The fixed magnet body of a spring-applied motor brake: its coil pulls a steel armature 0.12 mm against nine springs. Datum: the pole face, z away from the armature.

- Springs: 3.7 mm across, on R24.2, every 40° from 0°. Each gives 21.7 N at 9.62 mm long with the armature 0.12 mm away.
- Coil: 34.6 inside, 42.4 outside, 9.6 long, potted in; two 1 mm leads leave outward at −20°.
- Three M2.5 screws pass through from the back at R24.2, at 60°, 180° and 300°, each on through a 4.2 mm spacer that stands on the pole face, into the brake's fixed plate.
- Three M3 screws hold the core from the back at R24.2, at 20°, 140° and 260°, reaching 4.5 mm in.
- A 26.8 mm shaft turns inside; the housing's bore is 54 mm. Length up to 14 mm.
- 3,000 a year.

The springs' 195 N set the iron. The inner pole, 28.6 to 34.4 mm across at its face, has 287 mm²; with the larger outer pole, 195 N needs about 3.1e-4 Wb, or 1.1 T there. Low-carbon 11SMnPb30 carries that and turns cleanly, so the core comes from bar, with its pockets milled.

The coil's pocket is 10 mm deep in a 12.4 mm core. The 2.4 mm back gives π × 34.4 × 2.4 = 259 mm² where the flux turns outward, close to the pole's own area.

Spring pockets are 4 mm wide and 9.5 mm deep, which with the 0.12 mm gap makes the 9.62 mm asked. They fit between coil and rim with 0.9 mm of wall inside and 0.75 mm outside. The screws use the spaces between springs, and a 3.4 mm slot in the pole face lets the leads out. The 28 mm bore clears the shaft by 0.6 mm.

The part in build123d (millimetres):

```python
"""Brake core. The pole faces lie on z = 0."""

import math
from build123d import *

SHAFT_CHAMFER = 0.3
BRAKE_D = 53.9
BRAKE_BORE = 28
CORE_H = 12.4
COIL_POCKET_BORE, COIL_POCKET_D, COIL_POCKET_DEPTH = 34.4, 42.6, 10
SPACER_BORE = 2.7
SPRINGS = 9
SPRING_POCKET_D, SPRING_POCKET_DEPTH = 4, 9.5
BRAKE_R = 24.2  # circle of the springs, spacers and screws
SPRING_ANGLES = [360 / SPRINGS * k for k in range(SPRINGS)]
BRAKE_SCREW_ANGLES, SPACER_ANGLES = ([angle + 180 / SPRINGS for angle in SPRING_ANGLES[k::3]] for k in (0, 1))
LEAD_SLOT_ANGLE = -180 / SPRINGS  # where the coil's leads leave
LEAD_SLOT_W = 3.4
LEAD_SLOT_DEPTH = 4
CORE_TAP_DEPTH, CORE_DRILL_DEPTH = 6, 8
BELOW = (Align.CENTER, Align.CENTER, Align.MAX)
ABOVE = (Align.CENTER, Align.CENTER, Align.MIN)


def polar(radius, angle):
    return radius * math.cos(math.radians(angle)), radius * math.sin(math.radians(angle))


def ring_section(bore, outer, height, chamfer_size=0.0, z=0.0):
    with BuildSketch(Plane.XZ, mode=Mode.PRIVATE) as section:
        with Locations(((bore + outer) / 4, z + height / 2)):
            Rectangle((outer - bore) / 2, height)
        if chamfer_size:
            chamfer(section.vertices(), chamfer_size)
    return section.sketch


with BuildPart() as core:
    revolve(ring_section(BRAKE_BORE, BRAKE_D, CORE_H, SHAFT_CHAMFER), Axis.Z)
    revolve(ring_section(COIL_POCKET_BORE, COIL_POCKET_D, COIL_POCKET_DEPTH), Axis.Z, mode=Mode.SUBTRACT)
    with Locations(*[polar(BRAKE_R, a) for a in SPRING_ANGLES]):
        Cylinder(SPRING_POCKET_D / 2, SPRING_POCKET_DEPTH, align=ABOVE, mode=Mode.SUBTRACT)
    with Locations(*[polar(BRAKE_R, a) for a in SPACER_ANGLES]):
        Hole(SPACER_BORE / 2)
    with Locations(*[(*polar(BRAKE_R, a), CORE_H) for a in BRAKE_SCREW_ANGLES]):
        Cylinder(3 / 2, CORE_TAP_DEPTH, align=BELOW, mode=Mode.SUBTRACT)  # M3
        Cylinder(2.5 / 2, CORE_DRILL_DEPTH, align=BELOW, mode=Mode.SUBTRACT)
    with PolarLocations(BRAKE_R, 1, LEAD_SLOT_ANGLE):
        Box(2 * (BRAKE_R - COIL_POCKET_D / 2 + 1), LEAD_SLOT_W, LEAD_SLOT_DEPTH, align=ABOVE, mode=Mode.SUBTRACT)

result = core.part
```
